This is one half of a prosthetic forearm's rigid case, split on a plane through the wrist axis; 40 a year are needed, and up to 1.5 kg hangs from the hand at z = 390 mm, counted from the elbow end. At the wrist the halves must trap a bearing collar, Ø56 from z = 208 to 222 and Ø51.6 up to 225.7, and enter a ring of Ø60.4 bore that starts at z = 211; in the split plane, 19 mm off the axis, they hold a battery tray's Ø8 peg from z = 119.6 to 125. Inside sits the stump's cup, its side 28 mm from the axis at z = 80 and 25 mm at z = 98, with an M3 thread 6 mm beside each seam at z = 60, in flats 34.7 and 31.7 mm from the axis; a sensor cover, 20 by 29 mm, lies astride the first seam from z = 33, and its sponge gasket, 17.6 by 20 mm, reaches the cup through the case's wall from z = 35 to 55.

The wrist end is open and round, so the half prints standing on it in PLA, and skin and seam come out smooth. The wall is 2 mm.

The collar needs no screws to hold it in: it lies in a Ø56.4 groove between two ridges of Ø52, and can't leave once the halves are closed.

The payload bends the arm about the cup. At z = 91 that is 14.7 N × 299 mm = 4.4 N m, and all the cup's screws sit at z = 60. Two ribs, 2.4 mm thick, therefore follow the cup's side from z = 84 to 98 with 0.2 mm of play. They run out into the wall at 45° on the wrist side, so they print without support.

Four dowel holes of 2.2 mm, each in its own boss, line up the halves. Half of an 8.2 mm hole takes the tray's peg. The outer edge of the seam is bevelled 0.5 mm deep, which makes a V groove with the other half.

The model, in build123d:

```python
"""Finger side shell."""

import math
from bisect import bisect
from functools import cache
from itertools import accumulate
from build123d import *

PLAY = 0.3  # between printed faces that move
FIT = 0.2  # between printed faces that are pushed together
LEAD_IN = 0.4
FAR = 150  # reach of a cut that goes through everything
CUFF_Z = 235
GROOVES, GROOVE_W = (-13.5, 7, 26.5), 4
POWER_Y = 3
POWER_Z = 163
PORT_AT, PORT_PITCH = (20.5, -5), 7  # in a row on the power board, each under its port in the shell
PORTS = {"charge": -PORT_PITCH, "status": 0, "gain": PORT_PITCH}
SENSOR_Y = -15
GASKET = (17.6, 20, 4)
NECK_H = 6
DISC_T = 3
JOURNAL_L = 18
STOP_Z = 217
STOP_D = 4
SEAT_D, SEAT_TOP_D, SEAT_STEP_Z = 56, 51.6, 222
PACK_Z = 127
TRAY_WALL = 1.6
PEG_D, PEG_L, PEG_AT, BRACKET_W = 8, 5.5, 19, 14  # a peg at the battery tray's free end lies between brackets of the two shell halves
FOAM_R = 2
SHELL_WALL = 2
RING_Z = 211
RING_D = 65
RING_WALL = 2.3
SHELL_ROWS = [  # z, x0, x1, y0, y1, fullness; it widens at the elbow, where the socket's wings spring out
    (-4, -58, 32.5, -36, 40, 2.8), (29, -57, 32.5, -36, 39.5, 2.75), (45, -53.5, 33, -36, 37.5, 2.6), (63, -47, 33, -36, 36, 2.45),
    (73, -45, 33, -36, 36, 2.4), (83, -43, 32.5, -36, 36, 2.4), (93, -42.5, 32.5, -35.5, 35.5, 2.4), (125, -39.5, 32.5, -35, 35, 2.3),
    (157, -37, 32.5, -34, 34, 2.2), (189, -34, 32.5, -33, 33, 2.1), (RING_Z, -32, 32, -32, 32, 2)]
RIM_X = -10  # the rims' heights stand at even bearings about this line, from the little finger's side to the thumb's
SHELL_RIM = [41, 38.5, 33.5, 28.5, 23.5, 16.5, 9, 3, 1, 3, 8, 14.5, 26, 41, 57, 65, 69.5, 71.5, 72]
SEAM_TURN, SEAM_LINE, SEAM_DEEP = 24, 0.8, 0.5  # the seam shows as a V groove
HALF_TURN = 10  # the halves' own X runs with the skin at the near seam
DOWELS = [(125, 0), (125, 180), (154, 0), (180, 180)]  # z and seam, clear of the harness's coil
DOWEL_L = 10
DOWEL_HOLE = 2.2
DOWEL_DEEP = 5
SWITCH_AT, SWITCH_HOLE, PANEL_T = (-4, 33.8, 134), (12.8, 19.1), 2  # cut-out for a 21 x 15 rocker switch
JACK_AT, JACK_HOLE = (-2, 33, 168), 8.3  # for the M8 thread of a 5.5 x 2.1 DC jack
PORT_Y, PORT_D, PORT_L, PORT_W = 28.5, 4.2, 19.5, 7.5  # a rib under a sunk face leads two light pipes and a trimming tool to the power board
SOCKET_ROWS = [  # as for the shell
    (-4, -44, 29.5, -31, 33, 2.4), (4, -47, 29.5, -29.5, 31.5, 2.45), (12, -50, 29.5, -30, 32.5, 2.5), (21, -53, 29.5, -32, 34, 2.6), (29, -54, 29.5, -31, 33, 2.65),
    (37, -53, 29.5, -29.5, 30.5, 2.6), (45, -50.5, 29.5, -29.5, 29.5, 2.5), (63, -44, 29, -29, 29, 2.3), (80, -39, 28, -28.5, 28.5, 2.25), (98, -34, 25, -28, 28, 2.2)]
SOCKET_DOME = 22
CRADLE_Y, CRADLE_T, CRADLE_Z = 12, 2.4, (84, 98)  # four ribs in the shell take the socket's end, so that the arm's weight doesn't lever on its screws
POD_AT, POD_TURN = (-15.8, -35.8, 60), 8
POD_W = 20
POD_L = 27
POD_NOSE = 1.8
POD_BASE = -0.6
POD_LAND = -3
POD_FLAT = 12.5
RIBBON_W = 4.8
POD_LAND_END = -28  # the flat inside the shell under the sensor cover ends here, above the epicondyle, and leaves the socket's wing free
WING_RIB_W, WING_RIB_END, WING_RIB_GAP = 8, 15, 0.8  # stiffens the shell beside the sensor's window
TIE_AT, TIE_TURN, TIE_SEAT, TIE_LAND = (14.4, 32.2, 60), 204, -1, -3.6  # two screws across the hidden seam
SEAT_PLAY = 0.04  # a printed counterbore comes out a little shallow
POD_SCREW_X = 6
POD_EAR_R = 3.6


def section(z, x0, x1, y0, y1, n_back, n_palm, groove, spots):
    """A closed outline at height z. Fullness 2 is an ellipse, 5 nearly square; groove would dent the back, and is 0 here."""
    fine = []
    for k in range(401):
        c, s = math.cos(math.pi * (0.5 + k / 200)), math.sin(math.pi * (0.5 + k / 200))
        n = n_palm if s > 0 else n_back
        r = (abs(c) ** n + abs(s) ** n) ** (-1 / n)
        x = (x0 + x1) / 2 + (x1 - x0) / 2 * r * c
        dent = groove * (s < 0) * sum(math.exp(-((x - g) / GROOVE_W) ** 2) for g in GROOVES)
        fine.append((x, (y0 + y1) / 2 + ((y1 - y0) / 2 - dent) * r * s, z))
    run = [0, *accumulate(math.dist(a, b) for a, b in zip(fine, fine[1:]))]
    marks = [(bisect(run, s := run[-1] * k / spots) - 1, s) for k in range(spots)]
    points = [Vector([a + (b - a) * (s - run[i]) / (run[i + 1] - run[i]) for a, b in zip(fine[i], fine[i + 1])]) for i, s in marks]
    return Wire([Edge.make_spline(points, periodic=True, parameters=list(range(spots + 1)))])


def filled(rows):
    """Rows with one fullness get it on both sides, and no grooves."""
    return [r if len(r) == 8 else (*r, r[5], 0) for r in rows]


def even(rows, count):
    """Rows at even steps, on curves that pass through the given ones and never overshoot them."""
    steps = [math.hypot(b[0] - a[0], max(abs(v - u) for u, v in zip(a[1:5], b[1:5]))) for a, b in zip(rows, rows[1:])]
    rates = [[(v - u) / h for u, v in zip(a, b)] for a, b, h in zip(rows, rows[1:], steps)]
    slopes = [rates[0], *([2 * p * q / (p + q) if p * q > 0 else 0 for p, q in zip(a, b)] for a, b in zip(rates, rates[1:])), rates[-1]]
    out = []
    for i in range(count):
        s, k = i * sum(steps) / (count - 1), 0
        while k < len(steps) - 1 and s > steps[k]:
            s, k = s - steps[k], k + 1
        t, h = s / steps[k], steps[k]
        out.append([(1 + 2 * t) * (1 - t) ** 2 * a + t * (1 - t) ** 2 * h * p + t * t * (3 - 2 * t) * b + t * t * (t - 1) * h * q
                    for a, b, p, q in zip(rows[k], rows[k + 1], slopes[k], slopes[k + 1])])
    return out


def inset(rows, wall):
    """The rows of the room inside a wall."""
    out = []
    for k, r in enumerate(rows):
        a, b = rows[max(k - 1, 0)], rows[min(k + 1, len(rows) - 1)]
        out.append((r[0], *(r[i] + wall * math.hypot(1, (b[i] - a[i]) / (b[0] - a[0])) * (1 if i % 2 else -1) for i in range(1, 5)), *r[5:]))
    return out


def domed(rows, depth):
    """The rows, closed by a dome."""
    z, x0, x1, y0, y1, n = rows[-1]
    out = list(rows)
    for f in (0.95, 0.85, 0.7, 0.5, 0.3, 0.12):
        rise = depth * math.sqrt(1 - f * f)
        x, y = (x0 + x1) / 2, (y0 + y1) / 2
        out.append((z + rise, x - f * (x1 - x0) / 2, x + f * (x1 - x0) / 2, y - f * (y1 - y0) / 2, y + f * (y1 - y0) / 2, 2 + (n - 2) * f))
    return out


def body(rows, count=20, spots=20):
    """A smooth solid along Z through the rows."""
    return Solid.make_loft([section(*r, spots) for r in even(filled(rows), count)])


@cache
def shell_body(wall=0):
    return body(inset(SHELL_ROWS, wall), 30, 24)


@cache
def socket_body(wall=0):
    rows = [(r[0] - wall * (k == 0), *r[1:]) for k, r in enumerate(inset(SOCKET_ROWS, wall))]
    return body(domed(rows, SOCKET_DOME - wall), 32, 24)


def block(x0, x1, y0, y1, z0, z1):
    return Solid.make_box(x1 - x0, y1 - y0, z1 - z0, Plane((x0, y0, z0)))


def rod(a, b, d):
    a, b = Vector(a), Vector(b)
    return Solid.make_cylinder(d / 2, (b - a).length, Plane(a, z_dir=b - a))


def across_x(points, x0, x1):
    """A prism along X on an outline of (y, z)."""
    return Solid.extrude(Face(Wire.make_polygon([(x0, y, z) for y, z in points])), (x1 - x0, 0, 0))


def below(rim):
    """All that lies under a rim. The cut is square to the wall all round, and the same on both sides of the arm."""
    heights = rim + rim[-2:0:-1]
    lines = [Edge.make_spline([Vector(RIM_X, 0, z) + Vector(radius, 0, 0).rotate(Axis.Z, k * 360 / len(heights)) for k, z in enumerate(heights)],
                              periodic=True, parameters=list(range(len(heights) + 1))) for radius in (20, 60)]
    return Solid.extrude(Face.make_surface_from_curves(*lines), (0, 0, -FAR))


def spot(place, x=0, y=0, z=0):
    return (place * Pos(x, y, z)).position


def way(place, x=0, y=0, z=0):
    return spot(place, x, y, z) - place.position


def facing(at, toward):
    """A place whose Z points that way."""
    return Plane(Vector(at), z_dir=Vector(toward)).location


def keep_out(*tools, at=Location()):
    """Cuts the tools from the piece that is being built."""
    add([at * tool for tool in tools], mode=Mode.SUBTRACT)


def mouth(at, toward, d):
    """A lead-in at the mouth of a hole."""
    toward = Vector(toward)
    return Solid.make_cone(d / 2 + 2 * LEAD_IN, d / 2 - LEAD_IN, 3 * LEAD_IN, Plane(Vector(at) - toward * LEAD_IN, z_dir=toward))


def screw_hole(place, depth, d=3, sunk=0):
    """The clearance hole under a screw's head, with a counterbore above it."""
    keep_out(rod((0, 0, 1), (0, 0, -depth), d + 0.4), at=place)
    if sunk:
        keep_out(rod((0, 0, 0), (0, 0, sunk), 2 * d + 0.3), at=place)


def hub(radius, x0, x1):
    return rod((x0, 0, 0), (x1, 0, 0), 2 * radius)


DISC_Z = CUFF_Z - NECK_H - DISC_T
SEAT_Z = DISC_Z - JOURNAL_L
STOP_SCREW = facing((0, RING_D / 2 - 0.5, STOP_Z), (0, 1, 0))
POWER = Plane((0, POWER_Y, POWER_Z), x_dir=(-1, 0, 0), z_dir=(0, 1, 0)).location
SEAM = Rot(0, 0, -SEAM_TURN)  # its X is square to the shell's seam
PEG = SEAM * Pos(0, -PEG_AT, PACK_Z - PLAY - TRAY_WALL)
HALF = Rot(0, 0, -HALF_TURN)
POD = Pos(POD_AT) * Rot(0, 0, -POD_TURN) * Plane.XZ.location
TIE = Pos(TIE_AT) * Rot(0, 0, -TIE_TURN) * Plane.XZ.location
SCREW_PAIR = [Pos(x, 0, 0) for x in (-POD_SCREW_X, POD_SCREW_X)]
SWITCH = Plane(SWITCH_AT, x_dir=(0, 0, 1), z_dir=(0, 1, 0)).location
JACK = Plane(JACK_AT, x_dir=(0, 0, 1), z_dir=(0, 1, 0)).location
PORT_FACE = POWER * Pos(*PORT_AT, PORT_Y - POWER_Y)
PORT_PLACES = {name: PORT_FACE * Pos(0, along) for name, along in PORTS.items()}


def on_seam(z, turn, wall=0):
    """A place on the shell's skin, or so far under it, at one of the two seams: Y points outward, X is square to the seam."""
    place = Pos(0, 0, z) * SEAM * Rot(0, 0, turn)
    hits = shell_body(wall).find_intersection_points(Axis(place.position, way(place, y=1)))
    return place * Pos(0, max((p - place.position).dot(way(place, y=1)) for p, _ in hits), 0)


@cache
def dowel_places():
    return [on_seam(z, turn) * Pos(0, -DOWEL_DEEP, 0) for z, turn in DOWELS]


def seam_vee(turn, wall, out, top):
    """The chamfers of both halves along a seam, which together make a V; out is 1 on the outer face and -1 on the inner."""
    vee = Wire.make_polygon([(0, -out * SEAM_DEEP), (-2 * SEAM_LINE, 3 * out * SEAM_DEEP), (2 * SEAM_LINE, 3 * out * SEAM_DEEP)])
    return Solid.make_loft([Pos(0, 0, 1) * on_seam(k * (top + 2.5) / 30 - 3, turn, wall) * vee for k in range(31)])


def pod_outline(grow=0):
    with BuildSketch() as outline:
        with Locations((0, (POD_NOSE - POD_L) / 2)):
            RectangleRounded(POD_W + 2 * grow, POD_L + POD_NOSE + 2 * grow, 2)
        with Locations(SCREW_PAIR):
            Circle(POD_EAR_R + grow)
    return outline.sketch.faces()[0]


def cradle_rib(side, y):
    """A rib that follows the socket's side and runs out into the shell's wall at 45 degrees."""
    (z0, z1), faces = CRADLE_Z, []
    for edge in (y - CRADLE_T / 2, y + CRADLE_T / 2):
        skin = [(max(side * p.X for p, _ in socket_body().find_intersection_points(Axis((0, edge, z), (1, 0, 0)))) + FIT, z) for z in (z0, (z0 + z1) / 2, z1)]
        outline = [*skin, (skin[-1][0] + 20, z1 + 20), (skin[0][0] + 20, z0 - 10)]
        faces.append(Wire.make_polygon([(side * x, edge, z) for x, z in outline]))
    return Solid.make_loft(faces, ruled=True)


@cache
def whole_shell():
    spigot, collar, rib = RING_D / 2 - RING_WALL - FIT, SEAT_D / 2 + FIT, SEAT_TOP_D / 2 + FIT
    bosses = [place * block(-7, 7, -3, 12, -3, 3) for place in dowel_places()]
    bosses += [PEG * block(-BRACKET_W / 2, BRACKET_W / 2, -RING_D / 2, 0, -PEG_L, -FIT).fuse(rod((0, 0, -PEG_L), (0, 0, -FIT), BRACKET_W))]
    side, end = PORT_W / 2, PORT_PITCH + PORT_W / 2
    bosses += [PORT_FACE * across_x([(-end, 0), (-end, -PORT_L), (end, -PORT_L), (end + PORT_L + 5, 5)], -side, PORT_L)]
    lands = [POD * block(-POD_FLAT, POD_FLAT, POD_LAND_END, 5, POD_LAND, 5), TIE * block(-9.5, 9.5, -5, 5, TIE_LAND, 5),
             SWITCH * block(-13, 13, -9.5, 9.5, -PANEL_T, 5), JACK * rod((0, 0, -PANEL_T), (0, 0, 5), 17),
             PORT_FACE * block(-side - PANEL_T, side + PANEL_T, -end - PANEL_T, end + PANEL_T, -PANEL_T, 5)]
    cradle = [cradle_rib(x, y) for x in (-1, 1) for y in (-CRADLE_Y, CRADLE_Y)]
    wing_rib = (POD * block(-POD_FLAT - WING_RIB_W, -POD_FLAT, POD_LAND_END, WING_RIB_END, -15, 5)).cut(socket_body(-WING_RIB_GAP))
    room = (shell_body(SHELL_WALL) & block(-FAR, FAR, -FAR, FAR, -3, SEAT_Z - 8)).cut(*bosses, *lands, *cradle, wing_rib)
    with BuildPart() as part:
        add(shell_body())
        add(rod((0, 0, RING_Z - 1), (0, 0, DISC_Z - FIT), 2 * spigot))
        chamfer(part.faces().sort_by(Axis.Z)[-1].edges(), LEAD_IN)
        keep_out(room, block(-FAR, FAR, -FAR, FAR, -FAR, -1), below(SHELL_RIM))
        for turn in (0, 180):
            keep_out(seam_vee(turn, 0, 1, RING_Z), seam_vee(turn, SHELL_WALL, -1, SEAT_Z - 10).cut(*bosses, *lands))
        with BuildSketch(Plane.XZ):  # the groove in which the wrist seat is trapped
            Polygon((0, SEAT_Z - 9), (collar + 1, SEAT_Z - 9), (collar + 1, SEAT_Z - 6), (rib, SEAT_Z - 2.5), (rib, SEAT_Z), (collar, SEAT_Z),
                    (collar, SEAT_STEP_Z + FIT), (rib, SEAT_STEP_Z + FIT), (rib, DISC_Z), (0, DISC_Z), align=None)
        revolve(axis=Axis.Z, mode=Mode.SUBTRACT)
        keep_out(Solid.extrude(pod_outline(FIT).moved(Pos(0, 0, POD_BASE)), (0, 0, 5)), block(-RIBBON_W / 2, RIBBON_W / 2, -6, 1.4, -5, 1), at=POD)
        keep_out(block(0, POD_W / 2, -POD_AT[2] - 5, 5, -5, POD_LAND), at=POD)  # way of the socket's plateau
        with BuildSketch(Plane(POD * Pos(0, SENSOR_Y))):  # window for the gasket
            RectangleRounded(GASKET[0] + 2 * FIT, GASKET[1] + 2 * FIT, FOAM_R + FIT)
        extrude(amount=5, both=True, mode=Mode.SUBTRACT)
        keep_out(rod((0, 0, 0), (0, 0, -PEG_L - 1), PEG_D + FIT), mouth((0, 0, -FIT), (0, 0, -1), PEG_D + FIT), at=PEG)
        for place in SCREW_PAIR:
            screw_hole(POD * place, 4)
            screw_hole(TIE * place * Pos(0, 0, TIE_SEAT - SEAT_PLAY), 4, sunk=3)
        keep_out(block(-SWITCH_HOLE[1] / 2, SWITCH_HOLE[1] / 2, -SWITCH_HOLE[0] / 2, SWITCH_HOLE[0] / 2, -4, 1), block(-11, 11, -8, 8, 0, 5), at=SWITCH)
        keep_out(rod((0, 0, -4), (0, 0, 1), JACK_HOLE), rod((0, 0, 0), (0, 0, 5), 11), at=JACK)
        with BuildSketch(Plane(PORT_FACE)):
            SlotCenterToCenter(2 * PORT_PITCH, PORT_W, rotation=90)
        extrude(amount=5, mode=Mode.SUBTRACT)
        for place in PORT_PLACES.values():
            keep_out(rod((0, 0, 1), (0, 0, -PORT_L - 1), PORT_D), mouth((0, 0, 0), (0, 0, -1), PORT_D), at=place)
            with BuildSketch(Plane(place).offset(-PANEL_T)):  # a pointed roof, under which the printer lays no support
                Rectangle(PORT_D / 2, PORT_D / 2, rotation=45, align=Align.MAX)
            extrude(amount=-PORT_L, mode=Mode.SUBTRACT)
        screw_hole(STOP_SCREW, 6, STOP_D)
        for place in dowel_places():
            keep_out(hub(DOWEL_HOLE / 2, -DOWEL_L / 2 - 0.5, DOWEL_L / 2 + 0.5), at=place)
    return part.part


side = 1

with BuildPart() as part:
    add(HALF.inverse() * whole_shell())
    keep_out(block(*sorted((0, -side * FAR)), -FAR, FAR, -20, 2 * FAR), at=HALF.inverse() * SEAM)
    keep_out(*(mouth(spot(place), way(SEAM, x=side), DOWEL_HOLE) for place in dowel_places()), at=HALF.inverse())

result = part.part
```
